Between the lower and upper covers of a medical robot arm's base runs a round wall that a technician must be able to open to reach the electronics. From the cart's surface and the base's axis, the covers' shoulders are at 29 and 135 mm; each has a lip 240.8 mm across and 4 mm high, and the lower one a key 8 mm wide at 150°. The wall carries two M16 buttons at 90° and 110°, 105 mm up, and a socket panel centred at −12°, 83 mm up, that needs 44 x 86 mm plus a side opening of 36 x 48 mm at −27°. A fan duct 50 mm square ends behind it at 90°, 62 mm up. An inner strap has M3 threads at 146° and 154°, 50 and 114 mm up. The yearly need is 100.

A closed tube could only come off upward, past the arm. A strip bent to a ring can spring open instead. I use 3 mm polycarbonate, which bears knocks and flexing. All openings are milled in the flat with a 2 mm cutter, as a laser chars polycarbonate this thick and can set it alight. The strip is then rolled hot over a form.

The ring is 248 mm outside and 242 mm inside, so it sits round both lips with 0.6 mm to spare. It is 105.4 mm high and ends 0.6 mm under the upper shoulder. Its 0.4 mm seam lies at 150°, above a 9.2 mm notch for the key. Four 3.4 mm holes beside the seam take the strap's screws.

The fan breathes through 14 slots of 3.5 x 19 mm, too narrow for a finger. They give about 910 mm² and leave bars of 3.6 mm. The button holes are 16.4 mm.

The model, in CadQuery:

```python
"""Black band. A strip rolled to a ring round the lips of skirt and top. With the seam at its back unscrewed it springs open, and bares the electronics"""

import math
import cadquery as cq

FREE = 0.4  # added to the diameter of a hole that must not centre
PRINT_PLAY = 0.4
CLEAR = {2: 2.4, 2.5: 2.9, 3: 3.4, 4: 4.5, 5: 5.5, 6: 6.6}
DRUM_WALL = 3
SKIRT_TOP = 29
BAND_TOP = 135
BAND = 248
DRUM_LIP = 4
DRUM_PLAY = 0.6  # between its covers
INLETS = dict(count=7, width=3.5, height=19, between=3.3, rows=22)  # in the black band, behind the fan
PANEL = dict(angle=-12, width=40, height=82, z=83)
PANEL_WING = dict(height=44, corner=1.5, angle=15, opening=36)  # the recess runs on toward the front
PANEL_FRAME = dict(wall=1.6)  # how it is held in the band
BUTTONS = dict(thread=16, z=105, stop_angle=90, release_angle=110)  # at the back
FAN = dict(angle=90, z=62)


def polar(radius, angle):
    return radius * math.cos(math.radians(angle)), radius * math.sin(math.radians(angle))


def radial(angle, radius, z):
    """A place on a round face, its z pointing outward."""
    return cq.Plane(origin=(*polar(radius, angle), z), xDir=(0, 0, 1), normal=(*polar(1, angle), 0))


BAND_KEY = dict(angle=150, width=8)
BAND_SEAM = 0.4
SEAM_STRAP = dict(screw_angle=4, screw_heights=(50, 114))


def seam_screws():
    """Angle and height of each."""
    return [(BAND_KEY["angle"] + side * SEAM_STRAP["screw_angle"], z) for side in (-1, 1) for z in SEAM_STRAP["screw_heights"]]


def band_openings():
    """Angle and height of the middle, height, width and corner radius of each: socket panel and its wing, buttons, air inlets, seam screws."""
    angle, middle = PANEL["angle"], PANEL["z"]
    frame, hole = PANEL_FRAME["wall"] + PRINT_PLAY, BUTTONS["thread"] + FREE
    return [
        (angle, middle, PANEL["height"] + 2 * frame, PANEL["width"] + 2 * frame, 12 + frame),
        (angle - PANEL_WING["angle"], middle, PANEL_WING["height"] + 2 * frame, PANEL_WING["opening"], PANEL_WING["corner"] + frame),
        *[(turn, BUTTONS["z"], hole, hole, hole / 2) for turn in (BUTTONS["stop_angle"], BUTTONS["release_angle"])],
        *[
            (FAN["angle"] + INLETS["between"] * (k - INLETS["count"] // 2), FAN["z"] + row * INLETS["rows"] / 2, INLETS["height"], INLETS["width"], 1.2)
            for k in range(INLETS["count"])
            for row in (-1, 1)
        ],
        *[(turn, z, CLEAR[3], CLEAR[3], CLEAR[3] / 2) for turn, z in seam_screws()],
    ]


def opening_outline(opening, radius):
    angle, middle, height, width, corner = opening
    if 2 * corner < width:
        sketch = cq.Sketch().rect(height, width).vertices().fillet(corner)
    else:
        sketch = cq.Sketch().circle(corner)
    return cq.Workplane(radial(angle, radius, middle)).placeSketch(sketch)


band = (
    cq.Workplane("XY", origin=(0, 0, SKIRT_TOP))
    .circle(BAND / 2)
    .circle(BAND / 2 - DRUM_WALL)
    .extrude(BAND_TOP - DRUM_PLAY - SKIRT_TOP)
)
for opening in band_openings():
    band = band.cut(opening_outline(opening, BAND / 2).extrude(-10))

seam = radial(BAND_KEY["angle"], BAND / 2, SKIRT_TOP)
band = band.cut(cq.Workplane(seam).box(2 * BAND_TOP, BAND_SEAM, 10))
band = band.cut(cq.Workplane(seam).box(2 * DRUM_LIP, BAND_KEY["width"] + 2 * DRUM_PLAY, 10))

result = band
```
